- Link between the shoulder and elbow housings of a robot arm.
- Datum: the shoulder housing's end face, z along the arm. The elbow housing's end face is at z 425.
- Shoulder socket: bore 137, 17 deep, with twelve countersunk M4 radial screws 5.8 inside its face.
- Elbow socket: bore 107, 15 deep, with sixteen countersunk M3 4.9 inside its face.
- Each socket has a slot for a 4 mm dowel, 4 inside its face, at +x and midway between two screws.
- Rubber bands beside the ends are 150 and 119 across. Each has a lip that reaches 1.3 past its housing's end face when free, and seals on a step of this link 1 from that face.
- A wire bundle runs along the middle, held by a foam disc of 120 free diameter at half length.
- Load: 433 N m bending at peak.
- The joint must open again for service.
- Make 1,500 a year.

Bending rules this link, so it is a round hollow tube that follows its two sockets down from 149 to 118 across. A356 cast on a core gives the taper and a wall of about 4 mm in one piece; a drawn tube would need separate end fittings. Taking the full 433 N m even at the thin end, the section modulus is 39,500 mm³ and the stress 11 MPa.

Only the ends are machined. The spigots are 16 and 14 long, and the sockets' bores open into the hollow housings behind them, so nothing stops the link before the outer shoulders meet. Their wall grows to 7 mm to hold the M4 and M3 threads. Each thread lies 0.1 mm nearer the shoulder than its countersink, so the screw's cone pulls the joint tight. A dowel hole at each end sets the angle.

The part in build123d (millimetres):

```python
"""Upper arm."""

from types import SimpleNamespace as Sizes
from build123d import *

UPPER_ARM = 607
MILLED_FIT = 0.04  # a side, off the spigots that go into milled sockets
LEAD = 0.5  # lead-in chamfer
RUN_GAP = 1  # between a housing's mouth and the next link
CAST_WALL = 4
BOARD = 1.6
PIN = (4, 8)
BAND = 1.5  # over its seat
SCREW_SINK = 0.2
DRAW = 0.1  # each thread lies so much nearer the mouth than its countersink, so the cones pull the shoulders tight
PIN_ROW = 4
LARGE_SEAM = Sizes(r=75.5, spigot=68.5, seat=14, row=7.7, screw=(5, 12), count=12)  # spigots and screws
ROOT_SEAM = Sizes(r=75, spigot=68.5, seat=11, row=5.8, screw=(4, 12), count=12)
MEDIUM_SEAM = Sizes(r=59.5, spigot=53.5, seat=9, row=4.9, screw=(3, 12), count=16)
DISH, BADGE = 2.5, 1  # depth of the crown's dish, and the disc in it that hides the screws
TUBE_SEAT = 8
TUBE_STEP = 0.5
BEARING_WIDTH, BEARING_FLOAT, BEARING_LIP = 4, 0.5, 1.5  # the float takes up the stack's scatter
PLATE, READER, RING, AIR, SPACER = 4, 4, 5, 0.5, 15  # encoder stack; each ring lies on a shoulder and has a set screw
BRACKET_PILOT = 1.5
TRUNK = Sizes(name="Trunk", hole=12, bore=6.9, wire="AWG20 PTFE flex", clamps=(3, 3, 2), amps=30)
WRIST = Sizes(name="Wrist", hole=11, bore=5, wire="AWG22 PTFE flex", clamps=(2, 2, 1), amps=15)


def module(**sizes):
    """One size of joint, with the heights of its stack."""
    s = Sizes(**sizes)
    s.flange_top = RUN_GAP - s.mouth
    s.flange_face = -s.mouth - RUN_GAP - s.seam.seat - 1
    s.out_z = s.flange_top - s.sink
    s.race_z = s.out_z + s.gear.out_length
    s.gear_z = s.race_z + s.gear.length
    s.input_z = s.gear_z + s.gear.input_length
    s.seat_z = s.gear_z + s.carrier_flange
    s.stack_z = s.gear_z + s.motor.setback + s.motor.winding
    s.stack_top = s.stack_z + s.motor.stack
    s.floor_z = s.stack_top + s.motor.winding + 1.5
    s.back_z = s.floor_z + BEARING_WIDTH + BEARING_FLOAT + BEARING_LIP
    s.foot_z = s.back_z - BRACKET_PILOT
    s.plate_z = s.back_z + s.bracket.height
    s.reader_z = s.plate_z + PLATE
    s.board_z = s.reader_z + SPACER
    s.post_top = s.board_z + BOARD + s.post
    s.web_z = min(s.flange_face, s.out_z - s.gear.boss_length - 3.5)
    s.flange_floor = s.out_z - s.gear.boss_length - 0.5
    s.tube_z = min(s.web_z - 2, s.flange_floor - TUBE_SEAT)
    s.out_ring_z = s.reader_z + READER + AIR
    s.tube_top = s.out_ring_z + RING + 0.5
    s.dish_floor = s.crown - DISH - BADGE
    s.winding_room = s.motor.r - s.motor.rim + 1
    s.lead_r = s.winding_room - s.motor.lead_hole / 2 - 0.2
    s.hub_top = s.input_z + s.hub_screw[1] - 5 if s.gear.input_bolts else s.stack_top + 2
    s.flats_z = s.back_z + s.brake.length - 7
    s.ring_z = s.reader_z - AIR - RING
    s.ring_bore, s.out_ring_bore = s.journal - 1.5, s.tube_bearing[0] - TUBE_STEP
    s.out_depth = s.gear.out_clear + s.gear.out_thread
    s.out_head_z = s.out_z - s.out_grip
    s.brake_head_z = s.back_z + s.brake.screw[1] - s.brake.screw[0] - 2
    return s


LARGE = module(
    name="Large", r=77, mouth=79, crown=108, rim=51, dish=44, seam=LARGE_SEAM, sink=0, out_grip=9,
    gear=Sizes(size=32, r=73.5, flange=12, race=71, length=32, bolts=66, screw=(5, 50), out=57.5, out_length=19, out_bolts=50,
               out_screw=(5, 35), out_places=16, out_clear=20.5, out_thread=8, boss=37.5, boss_length=7.5, bore=18, input=22.5, input_length=7, input_boss=0,
               input_bolts=20.25, rated=281, peak=433, grams=(2400, 1650, 450)),
    motor=Sizes(r=57.5, stack=33, winding=6.5, gap=43.5, bore=36, rim=2.8, slots=24, poles=28, setback=2, lead_hole=10,
                torque=5.6, peak=8.6, rpm=2100, grams=(725, 400, 470)),
    brake=Sizes(r=42, length=19.5, bolts=37, screw=(4, 20), torque=5, ohms=210, grams=(560, 50)),
    carrier=60.5, carrier_flange=6, seat_flange=13, journal=15, bearing=18.5, shaft_bore=12, tube=11, tube_wall=2.5, tube_bearing=(10, 13.5),
    bracket=Sizes(bore=48.5, r=51, height=22, screws=52, heat_pad=True), lead_angle=143, buses=dict(tube=TRUNK, window=TRUNK),
    ring=22, post=28, post_circle=36, board=58, window=(44, 9, 56), hub_screw=(3, 40), hub_holes=12)
MEDIUM = module(
    name="Medium", r=60.5, mouth=63, crown=89, rim=40.5, dish=33, seam=MEDIUM_SEAM, sink=11, out_grip=5,
    gear=Sizes(size=25, r=57.5, flange=10.5, race=55, length=26, bolts=51, screw=(4, 40), out=45, out_length=17.5, out_bolts=38.5,
               out_screw=(4, 25), out_places=16, out_clear=15.5, out_thread=6, boss=30, boss_length=6, bore=14.5, input=19, input_length=6, input_boss=0,
               input_bolts=16.75, rated=140, peak=204, grams=(1120, 760, 220)),
    motor=Sizes(r=42.5, stack=26, winding=5.5, gap=31.5, bore=25.5, rim=2.2, slots=18, poles=20, setback=2, lead_hole=8,
                torque=2.8, peak=4.1, rpm=3100, grams=(328, 196, 222)),
    brake=Sizes(r=32, length=15.5, bolts=28, screw=(3, 16), torque=2.5, ohms=290, grams=(260, 25)),
    carrier=45.5, carrier_flange=5, seat_flange=10, journal=12.5, bearing=16, shaft_bore=9.5, tube=8, tube_wall=2, tube_bearing=(7.5, 10.5),
    bracket=Sizes(bore=36, r=38.5, height=18, screws=39, heat_pad=True), lead_angle=143, buses=dict(tube=WRIST, window=TRUNK),
    ring=17, post=23, post_circle=28, board=46, window=(36, -8, 42), hub_screw=(3, 35), hub_holes=0)
LARGE.plugs = dict(tube_power=(-41, -4, 90), window_power=(26, -33, 180), motor=(-12.5, 34, -90), brake=(0, -48, 0), encoder=(-28, -36, 0),
                   tube_control=(-6, -20, 0), window_control=(24, 6, 0))
MEDIUM.plugs = dict(tube_power=(-33, -3, 90), window_power=(19.5, -24, 180), motor=(-12.5, 27, -90), brake=(1, -38, 0), encoder=(-19, -30, 0),
                    tube_control=(-9, -15, 0), window_control=(13, 9, 0))
SHOULDER_HOUSING = Sizes(s=LARGE, branch=99, seam=ROOT_SEAM, depth=17, spread=87, clamp=False)
ELBOW_HOUSING = Sizes(s=MEDIUM, branch=83, seam=MEDIUM_SEAM, depth=15, spread=87, clamp=False)
UPPER_TUBE = Sizes(length=UPPER_ARM - SHOULDER_HOUSING.branch - ELBOW_HOUSING.branch, seams=(ROOT_SEAM, MEDIUM_SEAM), ends=(74.5, 59), middle=62.5,
                   spigots=(SHOULDER_HOUSING.depth - 1, ELBOW_HOUSING.depth - 1))
SPIGOT_WALL = 7
DOWN = (Align.CENTER, Align.CENTER, Align.MAX)


def spaced(count, start=0):
    return [start + k * 360 / count for k in range(count)]


def radial(r, angle, z):
    """A place on a round wall, its z pointing outward."""
    return Rot(0, 0, angle) * Pos(r, 0, z) * Rot(0, 90, 0)


def seam_screws(seam, draw=DRAW):
    """The heads of a seam's screws, or without draw their countersinks; the socket ends at z = 0 and opens toward +z."""
    return [radial(seam.r - BAND - SCREW_SINK + draw, a, draw - seam.row) for a in spaced(seam.count, 180 / seam.count)]


def seam_pin(seam):
    """Where the dowel leaves the spigot. It lets the seam close one way only, and a joint's zero is taken from it."""
    return radial(seam.spigot, 0, -PIN_ROW)


def tube_side(t):
    """The waisted outline, as radius and z."""
    return Edge.make_three_point_arc((t.ends[0], RUN_GAP), (t.middle, t.length / 2), (t.ends[1], t.length - RUN_GAP))


def tube_bore_rows(t):
    return [(on.X - CAST_WALL, on.Y) for on in (tube_side(t) @ (k / 16) for k in range(1, 16, 2))]


def spigot_corners(seam, end_r, length):
    """A tube's end, from its skin over the shoulder at z = 0 to the bore; the spigot points to -z."""
    seat, spigot = seam.r - BAND, seam.spigot - MILLED_FIT
    return [(end_r, RUN_GAP), (seat, RUN_GAP), (seat, 0), (spigot, 0), (spigot, LEAD - length), (spigot - LEAD, -length),
            (seam.spigot - SPIGOT_WALL, -length), (seam.spigot - SPIGOT_WALL, 3)]


def tube_ends(t):
    return list(zip(t.seams, (Location(), Pos(0, 0, t.length) * Rot(180, 0, 0))))


LARGE.leads = Sizes(phase="AWG12 PTFE", pitch=3, amps=23,  # with the free lengths
                    free=dict(motor=75, brake=80, encoder=60, tube_power=55, window_power=54, tube_control=47, window_control=50, window=80))
MEDIUM.leads = Sizes(phase="AWG14 PTFE", pitch=2.5, amps=17,
                     free=dict(motor=65, brake=70, encoder=55, tube_power=43, window_power=42, tube_control=40, window_control=40))
t = UPPER_TUBE

low, high = map(spigot_corners, t.seams, t.ends, t.spigots)
high = [(r, t.length - z) for r, z in high]
with BuildPart() as tube:
    with BuildSketch(Plane.XZ):
        with BuildLine():
            add(tube_side(t))
            Polyline(*low, *tube_bore_rows(t), *high[::-1])
        make_face()
    revolve()
    for seam, end in tube_ends(t):
        with Locations(*(end * head for head in seam_screws(seam))):
            Cylinder(seam.screw[0] / 2, seam.r - seam.spigot + SPIGOT_WALL, align=DOWN, mode=Mode.SUBTRACT)
        with Locations(end * seam_pin(seam)):
            Cylinder(PIN[0] / 2, SPIGOT_WALL + 1, align=DOWN, mode=Mode.SUBTRACT)

result = tube.part
```
